In the two strongest pitch joints of an underwater arm, the drive sits in one cheek of a fork and also carries the swinging drum. Distances are from the fork's middle, outwards along the axis. The cheek has a 184 mm bore and its outer face at 161 mm. The drum's bearing, bore 170 mm, sits at 106 to 119 mm, with an M170 x 1.5 locknut 16 mm long on its inner side; the drum's seal runs on 184 mm at 126 to 134 mm. Inside go a stator 115 mm across and 80 mm long, ending at 118.5 mm, a 65 mm motor bearing at 129 mm and a 96 mm brake behind it. The gear's plate meets the drive at 25 mm, with twelve M8 screws on a 150 mm circle, and four 8 mm dowels on a 147 mm circle that carry the torque. A cap of 130 mm bore closes the outside. A cable with a 22 mm plug leaves at 152 mm into a channel whose round end is centred 133 mm off the axis. Loads are 7.7 kN across the axis and 3.0 kN m round it. Two a year; fresh water outside.

Stator, motor bearing and drum bearing all need one axis. I make flange, trunnion and motor housing as a single turned piece of 6061-T6; split up, they would need more pilots and more seals.

The gear's reaction runs along the housing, whose wall round the stator is 4.5 mm thick. At 3.0 kN m it sees 3.0 x 10⁶ / (2π x 59.8² x 4.5) = 30 MPa.

The trunnion steps up from 170 mm at the bearing to 178 mm at its shoulder. A cone then leads the seal's lips up to their 184 mm land. Eight 18 mm holes between the front screws take out weight.

The flange is 22 mm thick and D-shaped: round on one side, with two corners on the other. One corner covers the cable's channel in the cheek, which a round flange of 236 mm would leave open. A slot of 25 x 16 mm lets the plug through the trunnion's wall.

CAD program (FreeCAD, mm):

```python
"""Heavy motor plate. z runs outwards along the joint's axis, and z = 0 lies 46 mm out from the fork's middle."""

import math
import FreeCAD as App
import Part
from FreeCAD import Vector

FIT = 0.02
SLIP = 0.06
EDGE = 0.5  # lead-in on turned edges, and the break on cut edges that a hand meets
GLAND_W = 3.15
GLAND_DEPTH = 2
PITCHES = {3: 0.5, 4: 0.7, 5: 0.8, 6: 1, 8: 1.25, 10: 1.5, 12: 1.75, 24: 1.5, 170: 1.5}
CLEARANCE = {3: 3.4, 4: 4.5, 5: 5.5, 6: 6.6, 8: 9, 10: 11, 12: 13.5}  # ISO 273, medium
DRILL_POINT = 118
DOWEL_TIGHT = -0.03
DOWEL_WIDE = 0.07
SHIELD_R = 83.5
SHIELD_BOLT_R = 75
SPLINE_BOLTS = 12
GEAR_PLATE_BACK, CAN_FLANGE = 34, 50
RELIEF_R, RELIEF_HOLE = 72, 18  # between the flange's screws, to save weight
FLANGE_DOWEL_R, FLANGE_DOWEL_ANGLES = 73.5, (15, 105, 195, 255)  # in place of four reliefs: they carry a slipping brake's 2990 N m at 130 MPa in their holes; the last is out of step
STATOR_R = 57.5
STACK_Z = 47.5
STACK_END = 72.5
MOTOR_BEARING, END_FLOAT = (50, 65, 7), 0.15  # bore, outside, width
REAR_BEARING_Z = 83
BEARING_LIP_R = 30.3
BRAKE_Z = 94
BRAKE_BOLT_R, BRAKE_BOLT_ANGLE = 42, 15
SENSOR_Z = 154
SENSOR_R = 59.5
RIM_R, RIM_T, RIM_LIP = 50, 8, 2  # the motor's housing ends in a rim that centres the sensor plate
STANDOFF_R = 55
STANDOFF_ANGLES = (22.5, 109, 202.5, 286)
CAP_POST_ANGLES = (0, 45, 90, 180, 225, 270)
TRUNK_ANGLE = 137
NOTCH_W = {137: 26, 315: 34}
PHASE_ANGLE = 303
HALL_ANGLE = 327
LEAD_HOLE_R = 51
LEAD_HOLE = 8.5
GLUE_GAP = 0.025  # a side
DRUM_BEARING = (170, 196, 13)
DRUM_SEAL = (184, 208, 8)
LAND_R = DRUM_SEAL[0] / 2
DRUM_SEAT_R = DRUM_BEARING[0] / 2
SHOULDER = 4  # behind a ring of these bearings
STACK = 80
AHEAD = STACK_END - STACK_Z - STACK  # a longer stack moves the motor's front end by so much
CHEEK_OUT = 161
DRUM_END = 134
PITCH_DRIVE_Y = 46
DRUM_BEARING_Y = 106
DRUM_SEAL_Y = DRUM_END - DRUM_SEAL[2]
NUT_L = 16
NUT_RELIEF = (1.2, 2.5)
HUB_DOWEL = 8
HUB_DOWEL_L = 20
MOTOR_DOWEL_R, MOTOR_DOWEL_ANGLES = 108, (15, 202.5, 292.5)  # and one in the corner that the wire port leaves free
MOTOR_PLATE_R, MOTOR_PLATE_T, MOTOR_PLATE_CORNER, MOTOR_BOLT_R, MOTOR_BOLT_LOW = 118, 22, 12, 104, 62
MOTOR_BOLT_HEAD = 11
MOTOR_BOLT_SUNK = 7
CAP_BORE_R = 65
CAP_SEAL = 5
WIRE_PORT_R = 133
CHANNEL_W = 25
TRUNNION_HOLE = 16
TRUNNION_HOLE_Y = 152
FACE_SEAL_R = 96
Z_AXIS = Vector(0, 0, 1)


def sin(degrees):
    return math.sin(math.radians(degrees))


def cos(degrees):
    return math.cos(math.radians(degrees))


def tan(degrees):
    return math.tan(math.radians(degrees))


def polar(r, angle, z=0):
    return Vector(r * cos(angle), r * sin(angle), z)


def bolt_circle(r, count, z=0, start=0):
    return [polar(r, start + k * 360 / count, z) for k in range(count)]


def line(a, b):
    return Part.LineSegment(a, b).toShape()


def arc(a, b, c):
    return Part.Arc(a, b, c).toShape()


def section(outline, edge=EDGE):
    """Half section of a turned piece from corners (r, z), counterclockwise. Outer corners get a lead-in; a third number is another chamfer."""
    corners = [Vector(p[0], 0, p[1]) for p in outline]
    points = []
    for k, at in enumerate(corners):
        come = (at - corners[k - 1]).normalize()
        go = (corners[(k + 1) % len(corners)] - at).normalize()
        outer = go.cross(come).y > 0.99 and at.x > 0
        size = outline[k][2] if len(outline[k]) > 2 else edge * outer
        points += [at - come * size, at + go * size] if size else [at]
    return Part.Face(Part.makePolygon(points + points[:1]))


def turned(face):
    return face.revolve(Vector(0, 0, 0), Z_AXIS, 360)


def spigot(r, z0, z1, seal_z):
    """Corners of a spigot for a bore of radius r, with its O-ring groove."""
    half = GLAND_W / 2
    return [(r - SLIP, z0), (r - SLIP, seal_z - half, 0), (r - GLAND_DEPTH, seal_z - half), (r - GLAND_DEPTH, seal_z + half), (r - SLIP, seal_z + half, 0), (r - SLIP, z1)]


def hole_room(d, depth, pilot=None, head=None):
    """Room of a hole that runs down from the origin. pilot: diameter and full depth of a blind hole's drill; head: diameter and depth of a counterbore."""
    r = d / 2
    mouth = [(r, 0)]
    if head:
        wide, seat = head[0] / 2, head[1]
        mouth = [(wide + EDGE, 0), (wide, -EDGE), (wide, -seat), (r, -seat)]
    floor = [(0, -depth)]
    if pilot:
        drill_r, deep = pilot[0] / 2, pilot[1]
        floor = [(drill_r, -depth), (drill_r, -deep), (0, -deep - drill_r / tan(DRILL_POINT / 2))]
    return turned(section([(0, 0), *mouth, (r, -depth), *floor], 0))


def tapped(m, depth):
    """A blind tapped hole."""
    return hole_room(m, depth, (round(m - PITCHES[m] + 0.001, 1), depth + 2 * PITCHES[m]))


def dowelled(d, depth, fit):
    """A blind reamed hole."""
    return hole_room(d + fit, depth, (math.floor(10 * (d + fit) - 1) / 10, depth + 0.7))


def drill(room, places, up=False):
    """The rooms of one hole pattern; up: the holes run upwards from their places."""
    if up:
        room = room.rotated(Vector(0, 0, 0), Vector(1, 0, 0), 180)
    return [room.translated(at) for at in places]


def drive_z(y):
    return y - PITCH_DRIVE_Y


FRONT = GEAR_PLATE_BACK + AHEAD
SHIELD_AT = bolt_circle(SHIELD_BOLT_R, SPLINE_BOLTS, FRONT)
BRAKE_AT = bolt_circle(BRAKE_BOLT_R, 3, BRAKE_Z, BRAKE_BOLT_ANGLE)
RIM_HOLES_AT = [polar(STANDOFF_R, a, SENSOR_Z) for a in STANDOFF_ANGLES + CAP_POST_ANGLES]
FLANGE_DOWEL_AT = [polar(FLANGE_DOWEL_R, a, FRONT) for a in FLANGE_DOWEL_ANGLES]
RELIEF_AT = [polar(RELIEF_R, a, FRONT) for a in range(180 // SPLINE_BOLTS, 360, 360 // SPLINE_BOLTS) if a not in FLANGE_DOWEL_ANGLES]
LEAD_HOLE_AT = [polar(LEAD_HOLE_R, a, BRAKE_Z) for a in (PHASE_ANGLE, HALL_ANGLE)]
RIM_Z = SENSOR_Z - RIM_T
RIM_TOP = SENSOR_Z + RIM_LIP
STATOR_SEAT_R, MOTOR_RACE_R, CAN_R = STATOR_R + GLUE_GAP, MOTOR_BEARING[1] / 2, 62
NOTCH_ROUND = 5


def motor_room():
    """The inside of a motor's housing: rear bearing, room for the windings, the stator's shoulder and seat."""
    lip = REAR_BEARING_Z + MOTOR_BEARING[2] + END_FLOAT
    return [(BEARING_LIP_R, BRAKE_Z), (BEARING_LIP_R, lip), (MOTOR_RACE_R, lip), (MOTOR_RACE_R, REAR_BEARING_Z), (STATOR_R - 1.7, REAR_BEARING_Z), (STATOR_R - 1.7, STACK_END),
            (STATOR_SEAT_R, STACK_END), (STATOR_SEAT_R, FRONT), (SHIELD_R, FRONT)]


def rim_notch(angle, wide):
    """A notch through the rim, with rounded outer corners."""
    r, start, half = SENSOR_R - 0.5, RIM_R - 3 * NOTCH_ROUND, wide / 2
    y = half - NOTCH_ROUND
    x = math.sqrt((r - NOTCH_ROUND) ** 2 - y ** 2)
    turn = math.degrees(math.atan2(y, x))
    middle = Vector(x, y, 0) + polar(NOTCH_ROUND, (turn + 90) / 2)
    end = polar(r, turn)

    def at(px, py):
        return Vector(px, py, RIM_Z)

    outline = Part.Wire([
        line(at(start, -half), at(x, -half)),
        arc(at(x, -half), at(middle.x, -middle.y), at(end.x, -end.y)),
        arc(at(end.x, -end.y), at(r, 0), at(end.x, end.y)),
        arc(at(end.x, end.y), at(middle.x, middle.y), at(x, half)),
        line(at(x, half), at(start, half)),
        line(at(start, half), at(start, -half)),
    ])
    return Part.Face(outline).extrude(Vector(0, 0, RIM_T)).rotated(Vector(0, 0, 0), Z_AXIS, angle)


RIM = [(SENSOR_R + SLIP, RIM_TOP), (SENSOR_R + SLIP, SENSOR_Z), (RIM_R, SENSOR_Z), (RIM_R, RIM_Z), (SENSOR_R, RIM_Z)]
PLATE_IN, PLATE_OUT = CHEEK_OUT - PITCH_DRIVE_Y, CHEEK_OUT + MOTOR_PLATE_T - PITCH_DRIVE_Y  # the motor plate's faces, along the drive
MOTOR_BOLT_AT = [*[polar(MOTOR_BOLT_R, -a, PLATE_OUT) for a in range(0, 181, 45)], *[Vector(x * MOTOR_BOLT_R, MOTOR_BOLT_LOW, PLATE_OUT) for x in (-1, 1)],
                 *[Vector(x * MOTOR_BOLT_R * cos(45), MOTOR_BOLT_R, PLATE_OUT) for x in (-1, 0, 1)]]
MOTOR_DOWEL_AT = [polar(WIRE_PORT_R, 180 - TRUNK_ANGLE, PLATE_IN), *[polar(MOTOR_DOWEL_R, angle, PLATE_IN) for angle in MOTOR_DOWEL_ANGLES]]
RETAINER_Y = DRUM_BEARING_Y + DRUM_BEARING[2]
CAVITY_R, PLATE_SKIN, PLATE_BLANK_R = 87, 6, 162
NUT_Z = drive_z(DRUM_BEARING_Y) - NUT_L
NUT_SEAT = drive_z(DRUM_BEARING_Y)
NUT_THREAD_END = NUT_SEAT - NUT_RELIEF[1]


def motor_plate_section():
    """On the trunnion: the nut's thread and its relief, the bearing's seat and shoulder, a cone that leads the seals in, and their land."""
    neck = [(SHIELD_R, CAN_FLANGE + AHEAD), (CAN_R, CAN_FLANGE + AHEAD), (CAN_R, NUT_Z)]
    relief_r, relief_end = DRUM_SEAT_R - NUT_RELIEF[0], NUT_THREAD_END + GLAND_W
    relief = [(DRUM_SEAT_R, NUT_THREAD_END, 0), (relief_r, NUT_THREAD_END, 0), (relief_r, relief_end, 0), (DRUM_SEAT_R, relief_end, 0)]
    trunnion = [(DRUM_SEAT_R, NUT_Z, 1), *relief, (DRUM_SEAT_R, drive_z(RETAINER_Y)), (DRUM_SEAT_R + SHOULDER, drive_z(RETAINER_Y)), (LAND_R - FIT, drive_z(DRUM_SEAL_Y) - EDGE), (LAND_R - FIT, PLATE_IN)]
    return [*neck, *trunnion, (PLATE_BLANK_R, PLATE_IN), (PLATE_BLANK_R, PLATE_OUT), *spigot(CAP_BORE_R, PLATE_OUT, RIM_TOP, PLATE_OUT + CAP_SEAL), *RIM, (SENSOR_R, PLATE_OUT - PLATE_SKIN, 0),
            (CAVITY_R, PLATE_OUT - PLATE_SKIN), (CAVITY_R, BRAKE_Z), *motor_room()]


def motor_plate_outline():
    """Round below, square above with rounded corners."""
    r, flat = MOTOR_PLATE_R, MOTOR_PLATE_R - MOTOR_PLATE_CORNER
    mid = flat + MOTOR_PLATE_CORNER * cos(45)

    def at(x, y):
        return Vector(x, y, PLATE_IN)

    return Part.Face(Part.Wire([
        arc(at(-r, 0), at(0, -r), at(r, 0)),
        line(at(r, 0), at(r, flat)),
        arc(at(r, flat), at(mid, mid), at(flat, r)),
        line(at(flat, r), at(-flat, r)),
        arc(at(-flat, r), at(-mid, mid), at(-r, flat)),
        line(at(-r, flat), at(-r, 0)),
    ]))


def trunnion_slot():
    """A slot through the trunnion's wall, long way around it."""
    x, z, r = CAVITY_R - 2, drive_z(TRUNNION_HOLE_Y), TRUNNION_HOLE / 2
    y = CHANNEL_W / 2 - r
    outline = Part.Wire([
        line(Vector(x, -y, z - r), Vector(x, y, z - r)),
        arc(Vector(x, y, z - r), Vector(x, y + r, z), Vector(x, y, z + r)),
        line(Vector(x, y, z + r), Vector(x, -y, z + r)),
        arc(Vector(x, -y, z + r), Vector(x, -y - r, z), Vector(x, -y, z - r)),
    ])
    slot = Part.Face(outline).extrude(Vector(LAND_R - CAVITY_R + 3, 0, 0))
    return slot.rotated(Vector(0, 0, 0), Z_AXIS, TRUNK_ANGLE)


plate = turned(section(motor_plate_section()))

flange = motor_plate_outline().extrude(Vector(0, 0, MOTOR_PLATE_T))
flange = flange.makeChamfer(EDGE, [e for e in flange.Edges if e.BoundBox.ZLength < 0.01])
flange = flange.fuse(Part.makeCylinder(FACE_SEAL_R, 2 * RIM_TOP, Vector(0, 0, PLATE_IN - RIM_TOP)))
plate = plate.common(flange).removeSplitter()

plate = plate.cut([rim_notch(angle, wide) for angle, wide in NOTCH_W.items()] + [trunnion_slot()])

holes = [
    *drill(tapped(8, CAN_FLANGE - GEAR_PLATE_BACK + 2 * PITCHES[8]), SHIELD_AT, up=True),
    *drill(hole_room(RELIEF_HOLE, BRAKE_Z - FRONT), RELIEF_AT, up=True),
    *drill(dowelled(HUB_DOWEL, HUB_DOWEL_L / 2, DOWEL_TIGHT), FLANGE_DOWEL_AT, up=True),
    *drill(hole_room(5, BRAKE_Z - REAR_BEARING_Z), BRAKE_AT),
    *drill(hole_room(LEAD_HOLE, BRAKE_Z - REAR_BEARING_Z), LEAD_HOLE_AT),
    *drill(hole_room(4, RIM_T), RIM_HOLES_AT),
    *drill(hole_room(CLEARANCE[6], MOTOR_PLATE_T, head=(MOTOR_BOLT_HEAD, MOTOR_BOLT_SUNK)), MOTOR_BOLT_AT),
    *drill(dowelled(HUB_DOWEL, HUB_DOWEL_L / 2 + 0.4, DOWEL_WIDE), MOTOR_DOWEL_AT, up=True),
]
plate = plate.cut(holes).removeSplitter()

result = plate
Part.show(result)
```
